One ring has two duties in a spring drive: it compresses the outer spring over a stroke of 60 mm, and as the springs fly back it is the piston that pushes oil out of a dashpot through two 4.5 mm orifices. It slides on a ground tube of 30 mm and in a cylinder of 58.08 mm bore. From the face under the spring (55 outside, 42 inside, up to 1,690 N), the 6 mm cross pin that pulls the ring lies 6 mm behind and is 40 mm long, and the cylinder's floor is 14.35 mm behind at rest, and setting the preload shifts the ring 2 mm either way. At full stroke that face stands 4.35 mm outside the cylinder's mouth, and the ring must not leave the bore. The oil reaches 100 °C and is thin then; 300 rings a year.

Thin, hot oil decides the fits: it must leave through the orifices and not past the ring. I turn the ring from C45 to 58.00 outside and 30.08 inside, so both sliding fits have 0.08 of play. The outer gap is then π × 58 × 0.04 = 7 mm², against 32 mm² in the two orifices. With 0.3 of play it would be 27 mm², and the dashpot would lose much of its hold.

The ring is 12 long. At rest, set fully back, it still clears the cylinder's floor by 0.35 mm, and at full stroke, set fully forward, 5.65 mm of it remain inside the mouth.

A collar 41 across and 5 long reaches into the spring and centres it with 0.5 mm all round.

The cross pin is pressed through the middle of the length. It holds in 5 mm of wall on each side of the tube, where 845 N / (5 × 6) gives 28 MPa, and its ends stay well below the sliding surface.

The part in FreeCAD (millimetres):

```python
"""Outer seat. It is also the dashpot's piston."""

import FreeCAD as App
import Part
from FreeCAD import Vector

PRESS = 0.02
CROSS_PIN = (6, 40)
SPRING_TUBE_R = 15
SPRING_SEAT_L = 12
PISTON_D = 58
PISTON_PLAY = 0.08
SPRING_PILOT_R, SPRING_PILOT_L = 20.5, 5  # the collar that centres the outer spring

seat = Part.makeCylinder(PISTON_D / 2, SPRING_SEAT_L)
seat = seat.makeChamfer(0.5, [e for e in seat.Edges if abs(e.CenterOfMass.z - SPRING_SEAT_L) < 1e-4])

pilot = Part.makeCylinder(SPRING_PILOT_R, SPRING_PILOT_L, Vector(0, 0, -SPRING_PILOT_L))
pilot = pilot.makeChamfer(1, [e for e in pilot.Edges if abs(e.CenterOfMass.z + SPRING_PILOT_L) < 1e-4])

bore = Part.makeCylinder(
    SPRING_TUBE_R + PISTON_PLAY / 2,
    SPRING_PILOT_L + SPRING_SEAT_L + 2,
    Vector(0, 0, -SPRING_PILOT_L - 1),
)
cross_hole = Part.makeCylinder(
    (CROSS_PIN[0] - PRESS) / 2,
    PISTON_D + 2,
    Vector(0, -PISTON_D / 2 - 1, SPRING_SEAT_L / 2),
    Vector(0, 1, 0),
)

result = seat.fuse(pilot).removeSplitter().cut(bore).cut(cross_hole)
Part.show(result)
```
